Along each side of a transport robot's base a longitudinal member stiffens a 4 mm steel floor plate and carries the load deck's posts. Measured rearward from the robot's mid-length, 30 mm square posts stand on it at -125 and 290 mm, while the wheel arms support the base at -132 and 125 mm. To be safe, the two rear posts are taken to bear the whole load, 525 N each. A battery strap is held by an M5 screw from above at 132 mm. A sensor bracket ends at -273 mm and the floor plate at 345 mm. The yearly need is 1,000.

The worst case is the rear post, which stands 165 mm behind the nearest support. At the strap's screw hole the moment is 525 N x 158 mm = 83 N m. A 30 x 30 x 2 mm square tube, with the hole taken out of its top wall, has a section modulus of about 1,570 mm³, so it sees roughly 53 MPa even without the plate's help. S235 yields at 235.

The tube is as wide as the posts, so their walls stand over its own. It is sawn to 577 mm, from -262 to 315 mm: the rear post gets 10 mm of rail behind it for the weld, and the front end stays clear of the sensor bracket.

A 2 mm wall is too thin for an M5 thread. The top therefore has one 7 mm hole, countersunk to 8, for a blind rivet nut whose head lies flush under the strap.

CAD program (build123d, mm):

```python
"""Sill."""

from build123d import *

TUBE = 30
TUBE_R = 3
THICK_WALL = 2
SILL_Y = (-262, 315)
RIVNUT_D, RIVNUT_HEAD = 7, 8
BATTERY_Y = 132
ADD, CUT = Mode.ADD, Mode.SUBTRACT
ORIGIN = [(0, 0)]


def prism(sketch, low, high, plane=Plane.XY, mode=ADD):
    """The sketch laid on a plane and extruded between two heights."""
    extrude(plane.offset(low) * sketch, high - low, dir=plane.z_dir, mode=mode)


def rounds(d, low, high, at=ORIGIN, plane=Plane.XY, mode=ADD):
    with BuildSketch() as sketch:
        with Locations(*at):
            Circle(d / 2)
    prism(sketch.sketch, low, high, plane, mode)


def holes(d, low, high, at=ORIGIN, plane=Plane.XY):
    rounds(d, low, high, at, plane, CUT)


def cones(low_d, high_d, low, high, at=ORIGIN, plane=Plane.XY, mode=ADD):
    with Locations(*[plane.location * Location((u, v, (low + high) / 2)) for u, v in at]):
        Cone(low_d / 2, high_d / 2, high - low, mode=mode)


def tube(w, h, wall):
    with BuildSketch() as sketch:
        RectangleRounded(w, h, TUBE_R)
        RectangleRounded(w - 2 * wall, h - 2 * wall, TUBE_R - wall, mode=CUT)
    return sketch.sketch


def rivnut_holes(face, at, plane=Plane.XY):
    """Countersunk seats for M5 rivet nuts in the tube wall at that height."""
    holes(RIVNUT_D, face - 3, face, at, plane)
    cones(RIVNUT_D, RIVNUT_HEAD, face - (RIVNUT_HEAD - RIVNUT_D) / 2, face, at, plane, CUT)


with BuildPart() as sill:
    prism(tube(TUBE, TUBE, THICK_WALL), *SILL_Y, Plane.ZX)
    rivnut_holes(TUBE / 2, [(0, BATTERY_Y)])

result = sill.part
```
